Job: close the end of a link's eye on a robot arm, and press on the outer ring of the taper bearings inside, so that they run without play. Each arm has four such pivots; plan for 1,200 a year.

All depths are from the eye's outer face. The bearing seat is 62 mm in diameter, and the outer ring ends 18 mm down. A laminated shim, 50 × 62 mm and 1 mm thick, lies on it and is peeled to set the preload. In the middle, a lock nut of 45 mm diameter sits on the pin, and the pin's end comes up to 7 mm below the face. Both rock against the link and must touch nothing. The face is 112 mm across, with four M5 threads on a 75 mm circle. Preload and side thrust together reach 5 kN. Dust must stay out.

One turned piece of C45 can be both lid and pusher. A spigot 17 mm long reaches down to the shim; with the shim's 1 mm that makes up the 18 mm, so the flange closes on the eye just as the bearings are loaded. Peeling the shim adjusts this without remachining.

The spigot is 61.8 mm outside, 0.2 mm under the seat, so it goes in by hand. Its 52 mm bore leaves 3.5 mm round the lock nut. The wall is still 4.9 mm thick, and its 875 mm² carries 5 kN at 6 MPa.

The pin stops 7 mm short of the lid. The lid is 90 mm across and 8 mm thick, and covers the seat completely. Its four holes are counterbored 5 mm deep, so that the M5 heads lie flush and nothing catches on them.

The part in build123d (millimetres):

```python
"""Link cap. z = 0 is the eye's outer face, and +z points into the eye."""

import math
from typing import NamedTuple
from build123d import *

UP, DOWN = Vector(0, 0, 1), Vector(0, 0, -1)
FRONT = Vector(1, 0, 0)
PITCH = {3: 0.5, 4: 0.7, 5: 0.8, 6: 1, 8: 1.25, 10: 1.5, 12: 1.75, 16: 2, 20: 2.5}
LEAD_IN = 0.8
SHIM_T = 1  # the laminated shim, unpeeled
SQUARE = (45, 135, 225, 315)


class Holes(NamedTuple):
    """Like holes: their mouths, the way these face, and how they are finished (drill, tap, ream or seat)."""
    at: list
    out: Vector
    d: float
    depth: float
    kind: str = "drill"
    head: tuple = (0, 0)  # counterbore: diameter and depth
    through: float = 0  # the wall that a tap's drill goes right through
    fine: float = 0
    lead: tuple = (LEAD_IN, 45)  # a seat's chamfer: depth, and angle to the axis

    @property
    def pitch(self):
        return self.fine or PITCH[self.d]

    @property
    def core(self):
        drill = round(self.d - self.pitch + 0.001, 1)
        return drill if drill <= 13 else math.floor(2 * drill) / 2

    @property
    def drilled(self):
        return self.through or self.depth + 3 * self.pitch


def facing(at, out):
    return Plane(origin=at, x_dir=(0, 1, 0) if abs(out.X) > 0.99 else FRONT - out * out.X, z_dir=out)


def polar(radius, angle):
    return radius * math.cos(math.radians(angle)), radius * math.sin(math.radians(angle))


def ring(at, out, circle, angles):
    return [facing(at, out).from_local_coords(polar(circle / 2, a)) for a in angles]


LINK_BEARING = (35, 62, 18)
EYE_W = 70
EYE_LIP = 10
LINK_SPACER = 6
CAP_D, CAP_T, CAP_CIRCLE = 90, 8, 75
PIN_STACK = 2 * LINK_BEARING[2] + LINK_SPACER
CAP_HOLES = Holes(ring((0, 0, -CAP_T), DOWN, CAP_CIRCLE, SQUARE), DOWN, 5.5, CAP_T, head=(10, 5))


def outline(plane, points, radius=0):
    """A polygon. A third number rounds that corner; radius rounds all the others."""
    with BuildSketch(plane) as sketch:
        flat = [p[:2] for p in points]
        clockwise = sum(a[0] * b[1] - b[0] * a[1] for a, b in zip(flat, flat[1:] + flat[:1])) < 0
        Polygon(*(flat[::-1] if clockwise else flat), align=None)
        for p in points:
            if r := p[2] if len(p) > 2 else radius:
                fillet(min(sketch.vertices(), key=lambda v: math.dist((v.X, v.Y), p[:2])), r)
    return sketch.sketch


def turned(profile, at=(0, 0, 0), out=UP, mode=Mode.ADD):
    """Revolves a profile of (radius, height) about the line through at."""
    plane = facing(at, out)
    revolve(outline(Plane(plane.origin, plane.x_dir, -plane.y_dir), profile), Axis(plane.origin, out), mode=mode)


def hole_profile(holes):
    r, (head, sunk) = holes.d / 2, holes.head
    if holes.kind == "seat":
        deep, angle = holes.lead
        return [(0, 0), (r + deep * math.tan(math.radians(angle)), 0), (r, -deep), (r, -holes.depth), (0, -holes.depth)]
    mouth = [(0, 0), (head / 2, 0), (head / 2, -sunk), (r, -sunk)] if head else [(0, 0), (r, 0)]
    if holes.kind == "tap" and holes.drilled > holes.depth:
        return mouth + [(r, -holes.depth), (holes.core / 2, -holes.depth), (holes.core / 2, -holes.drilled), (0, -holes.drilled)]
    return mouth + [(r, -holes.depth), (0, -holes.depth)]


def cut(*patterns):
    """Cuts each pattern of holes into the part that is being built."""
    tools = []
    for holes in patterns:
        tool = revolve(outline(Plane.XZ, hole_profile(holes)), Axis.Z, mode=Mode.PRIVATE).solid()
        tools += [facing(at, holes.out) * tool for at in holes.at]
    add(tools, mode=Mode.SUBTRACT)


def lathe_piece(profile, *holes):
    with BuildPart() as piece:
        turned(profile)
        if holes:
            cut(*holes)
    return piece.part


def head_profile(d):
    return [(0, -CAP_T), (d / 2 - 1, -CAP_T), (d / 2, 1 - CAP_T), (d / 2, 0)]


def cap_profile(d, bearing, spigot):
    r = (bearing[1] - 0.2) / 2
    return head_profile(d) + [(r, 0), (r, spigot - 0.5), (r - 0.5, spigot), (bearing[1] / 2 - 5, spigot), (bearing[1] / 2 - 5, 0), (0, 0)]


LINK_CAP = cap_profile(CAP_D, LINK_BEARING, EYE_W - EYE_LIP - PIN_STACK - SHIM_T)

result = lathe_piece(LINK_CAP, CAP_HOLES)
```
